This rail closes the front or rear of a small rover's frame, at the top or bottom, between two uprights 20 mm deep. Their flat faces stand at 45 degrees to the rail, 210 mm apart along its middle line and wider apart on the outside, where rail and uprights must lie flush. From mid-length, M5 fixings come at 65 mm each way on the outer face, 76.5 mm on the face toward the other rail, for gussets to the uprights, and 45 and 90 mm on the top of the upper rails, for plates across the corners; one of these rails also takes a pair at 25 mm, and the lower ones a screw in the middle of the underside. The leg struts press up to 480 N along it. Users add equipment at places not yet known. It works outdoors in dry weather, and four are needed a year.

The fixings lie on three faces and more will follow, so I choose 20 x 20 mm slotted 6063 profile. A slot nut takes an M5 screw at any point, and the rail needs no drilling.

Both ends are sawn at 45 degrees. That leaves 230 mm on the outside and 190 mm on the inside, and each end bears flat on its upright. The contact takes only part of the strut load: at 45 degrees, 480 N along the rail presses the joint with about 340 N and pushes along it with as much, which friction between the faces can't be trusted to hold. At the top, where the struts press, the gusset's screw and the corner plate's two at each end hold it, with about 113 N each if they share it evenly. An M5 screw that clamps with 2 kN holds 300 N at a friction of 0.15, so these screws must be in place and tight before the legs are loaded. The section has about 178 mm² of metal, so 480 N gives less than 3 MPa. Size follows the flush uprights, not strength.

With no holes of its own, the same piece serves top and bottom, front and rear.

CAD program (build123d, mm):

```python
"""End rail."""

from build123d import *

PROFILE, SLOT, LIP, SLOT_WIDE, SLOT_DEEP, CORE = 20, 6.2, 1.8, 11, 6.1, 4.2
END_RAIL = 210
M5_CLEAR = 5.5
M5_SINK = 9


def profile_outline():
    half, floor, flank = PROFILE / 2, PROFILE / 2 - SLOT_DEEP, SLOT_WIDE / 2
    slot = [(half, SLOT / 2), (half - LIP, SLOT / 2), (half - LIP, flank), (flank + 1, flank), (floor, floor - 1)]
    side = [(half - 0.6, -half), (half, 0.6 - half), *((x, -y) for x, y in slot), *slot[::-1], (half, half - 0.6)]
    side, outline = side[1:] + [(half - 0.6, half)], []
    for _ in range(4):
        outline += side
        side = [(-y, x) for x, y in side]
    return outline


def profile_section():
    with BuildSketch(Plane.YZ) as section:
        Polygon(*profile_outline(), align=None)
        Circle(CORE / 2, mode=Mode.SUBTRACT)
    return section.sketch


length = END_RAIL
post_screw = False

with BuildPart() as rail:
    extrude(profile_section(), length / 2 + PROFILE, both=True)
    for s in (-1, 1):
        split(bisect_by=Plane((s * length / 2, 0, 0), z_dir=(-s, 1, 0)))
    if post_screw:
        with Locations(Plane.XY.offset(PROFILE / 2)):
            CounterBoreHole(M5_CLEAR / 2, M5_SINK / 2, SLOT_DEEP)

result = rail.part
```
